- One of two identical pieces that, joined face to face, make a front caster wheel of a robotic mower.
- Datum: the joint face, at the wheel's mid-plane; z along the axle.
- Axle: fixed plain steel rod, Ø8. The wheel turns directly on it at about 80 rpm.
- Washers Ø16 on the axle, 36 mm apart, hold the whole wheel sideways. It must not jam when wet.
- Tyre: a soft ring, 28 mm wide, Ø75.7 inside at its edges and Ø75.4 in the middle, Ø90 outside. The wheel must keep it from sliding off.
- Load: 192 N radially, when the mower is set down on one wheel.
- Wet grass, grit, no maintenance.
- 160,000 a year.

At 80 rpm the bore slides at only 34 mm/s, so nylon can run straight on the steel rod without a bearing. PA6 takes grit and knocks well but swells in water. The assembled hub is therefore 35 mm long between washers 36 mm apart: 2% growth would use 0.7 of that 1 mm.

Splitting the wheel at its mid-plane lets the tyre be trapped between two flanges, which rise 3 mm above the rim. The rim is 0.15 mm larger in radius than the tyre's seat, so the ring sits tight.

Each half has two screw bosses and two through-holes with deep wells, all at 24 mm radius and a quarter turn apart. Turned over and rotated by 90°, the same piece fits itself, so one mould serves. Four ribs join hub and rim between the screws. The bore tapers from 8.6 mm at the joint to 8.24 mm at the outer end, for release.

CAD program (build123d, mm):

```python
"""Caster half. Two are screwed face to face at z = 0, a quarter turn apart."""

import math
from build123d import *

THIN = 2.5  # small housings
RIB = 2
DRAFT = 1
RIB_DRAFT = 0.6
SMALL_PILOT, SMALL_CLEAR, SMALL_BOSS = 2.3, 3.2, 6.4  # 2.9 mm
CASTER_HALF = 16.5
CASTER_RIM_R = 38
CASTER_SCREW_R = 24


def tan(degrees):
    return math.tan(math.radians(degrees))


def polar(r, degrees, x=0, y=0):
    return x + r * math.cos(math.radians(degrees)), y + r * math.sin(math.radians(degrees))


def around(count, start=0):
    return [start + 360 * k / count for k in range(count)]


def oblong(long, wide, r, x=0, y=0):
    return [(x + a * long / 2, y + b * wide / 2, r) for a, b in ((-1, -1), (1, -1), (1, 1), (-1, 1))]


def rounded(points, radii, closed=True):
    """Straight lines through points, their corners rounded."""
    points, corners = [Vector(p) for p in points], []
    for k, (p, r) in enumerate(zip(points, radii)):
        if r <= 0 or not closed and k in (0, len(points) - 1):
            corners.append((p, None, p))
            continue
        a, b = (points[k - 1] - p).normalized(), (points[(k + 1) % len(points)] - p).normalized()
        half = math.acos(a.dot(b)) / 2
        corners.append((p + a * (r / math.tan(half)), p + (a + b).normalized() * (r / math.sin(half) - r), p + b * (r / math.tan(half))))
    edges = []
    for k, (start, middle, end) in enumerate(corners):
        if middle is not None:
            edges.append(Edge.make_three_point_arc(start, middle, end))
        if closed or k < len(corners) - 1:
            edges.append(Edge.make_line(end, corners[(k + 1) % len(corners)][0]))
    return Wire(edges)


def plan(corners, z=0, grow=0):
    """A level face from counter-clockwise corners (x, y, radius), offset outward by grow."""
    flat, points, radii = [Vector(c[0], c[1], z) for c in corners], [], []
    for k, p in enumerate(flat):
        a, b = (p - flat[k - 1]).normalized(), (flat[(k + 1) % len(flat)] - p).normalized()
        out = (a + b).cross(Vector(0, 0, 1)) / (1 + a.dot(b))
        r = corners[k][2] if len(corners[k]) > 2 else 0
        points.append(p + out * grow)
        radii.append(max(r + math.copysign(1, a.cross(b).Z) * grow, 0.3) if r else 0)
    return Face(rounded(points, radii))


def profile(*corners, y=0):
    """An upright face from corners (x or r, z, radius), to revolve or to extrude along y."""
    return Face(rounded([(c[0], y, c[1]) for c in corners], [c[2] if len(c) > 2 else 0 for c in corners]))


def turned(*corners, at=(0, 0, 0)):
    return Solid.revolve(profile(*corners), 360, Axis.Z).moved(Location(Vector(at)))


def drafted(corners, z0, z1, draft=DRAFT, grow=0):
    """A prism that narrows from z0 toward z1."""
    faces = plan(corners, z0, grow), plan(corners, z1, grow - abs(z1 - z0) * tan(draft))
    return Solid.make_loft([f.outer_wire() for f in faces], ruled=True)


def peg(d, z0, z1, at=(0, 0), draft=RIB_DRAFT):
    """A boss, pin or hole of diameter d at z0 that narrows toward z1."""
    return turned((0, z0), (d / 2, z0), (d / 2 - abs(z1 - z0) * tan(draft), z1), (0, z1), at=at[:2])


def bore(d, z0, z1, at=(0, 0)):
    return peg(d, z0, z1, at, 0)


def rib(a, b, root, tip, t=RIB):
    """A drafted rib from a to b in plan, t thick at its tip."""
    a, b = Vector(a), Vector(b)
    way = Location((a + b) / 2, (0, 0, math.degrees(math.atan2(b.Y - a.Y, b.X - a.X))))
    return drafted(oblong((b - a).length, t, 0), tip, root, -RIB_DRAFT).moved(way)


def spun(shape, angles):
    return [shape.rotate(Axis.Z, a) for a in angles]


r, side = CASTER_RIM_R, CASTER_HALF - THIN
bosses, wells = [polar(CASTER_SCREW_R, a) for a in (0, 180)], [polar(CASTER_SCREW_R, a) for a in (90, 270)]
with BuildPart() as half:
    revolve(profile((4.3, 0), (6.5, 0), (6.7, side, 1), (r - 2.7, side, 1), (r - 2.5, 0), (r - 0.15, 0), (r, side), (r + 3, side), (r + 2.9, CASTER_HALF, 1), (7.5, CASTER_HALF), (6.8, CASTER_HALF + 1), (4.12, CASTER_HALF + 1)), Axis.Z)
    add([peg(SMALL_BOSS + 0.3, side + 1, 0, p) for p in bosses] + [peg(11.6, side + 1, 0, p) for p in wells])
    add(spun(rib((5.5, 0), (r - 1.5, 0), side + 1, 2, 1.6), around(4, 45)))
    add([peg(SMALL_PILOT + 0.05, 0, side, p) for p in bosses] + [peg(7.4, CASTER_HALF, THIN, p, DRAFT) for p in wells] + [bore(SMALL_CLEAR, 0, THIN, p) for p in wells], mode=Mode.SUBTRACT)

result = half.part
```
